Inside a prosthetic hand for a child, a gear housing turns between a fixed frame and a motor that must stand still. One link has to pass the housing, keep the motor from turning and bring it its leads. Distances run forward from the frame's rear face.

- Frame: a 2.6 mm hole, 4.2 mm long, parallel to the housing's axis and 12.1 mm from it.
- Motor cap: a 2.6 mm hole tilted 25° toward the axis. Its centre line meets that of the frame's hole at 30 mm. It begins 9.6 mm beyond that point and ends at 13.7 mm, where the leads leave.
- Turning housing: 21 mm across up to 26 mm, then narrower; it ends at 37.9 mm, where it is 13.6 mm across.
- Leads: two, 0.8 mm each.
- Reaction torque about the axis: up to 10 mN m.
- A silicone glove is pulled over it; sweat may get in.
- 20 a year.

A tube does both jobs: it holds the motor and shields the leads. Stainless capillary tube of 2.5 mm with a 0.25 mm wall has a 2 mm bore, and two 0.8 mm leads side by side take 1.6 mm of it. It resists sweat without a coating.

At 12.1 mm from the axis its inner side clears the 21 mm housing by 0.35 mm. A single 25° bend of 10 mm radius then leads it inward to the cap's hole, so the glove slides over a smooth curve. The tightest place is the edge of the housing's front end, which the tail clears by 0.2 mm.

The tail is 11.4 mm long from the knee. It sits 1.8 mm deep in the cap's hole and leaves 2.3 mm in front of it for the leads to turn out.

The load is small. 10 mN m at about 8 mm from the axis is 1.25 N; over 35 mm of free length and a section modulus of 0.9 mm³ that is 49 MPa.

The part in CadQuery (millimetres):

```python
"""Stay. z runs forward along the housing's axis; the frame's rear face lies at z = 2.6."""

import math
import cadquery as cq

EYE = (2.6, 6.8)
STAY_R = 12.1
STAY_ANGLE = 45
STAY_D = 2.5
STAY_WALL = 0.25
STAY_KNEE, STAY_TURN, STAY_BEND, STAY_TAIL = 32.6, 25, 10, 11.4  # z; degrees, radius; from the knee to its end


def polar(r, angle, centre=(0, 0)):
    return centre[0] + r * math.cos(math.radians(angle)), centre[1] + r * math.sin(math.radians(angle))


STAY_AT = polar(STAY_R, STAY_ANGLE)
KNEE = (STAY_R, STAY_KNEE)  # radius, z

# the stay's own upright plane: x runs outward, y along the housing's axis
upright = cq.Plane(
    origin=(0, 0, 0),
    xDir=(*polar(1, STAY_ANGLE), 0),
    normal=(*polar(1, STAY_ANGLE - 90), 0),
)
setback = STAY_BEND * math.tan(math.radians(STAY_TURN / 2))  # from the knee to either end of the bend

path = (
    cq.Workplane(upright)
    .moveTo(STAY_R, EYE[0])
    .lineTo(STAY_R, STAY_KNEE - setback)
    .tangentArcPoint(polar(setback, 90 + STAY_TURN, KNEE), relative=False)
    .lineTo(*polar(STAY_TAIL, 90 + STAY_TURN, KNEE))
)

result = (
    cq.Workplane("XY", origin=(*STAY_AT, EYE[0]))
    .circle(STAY_D / 2)
    .circle(STAY_D / 2 - STAY_WALL)
    .sweep(path)
)
```
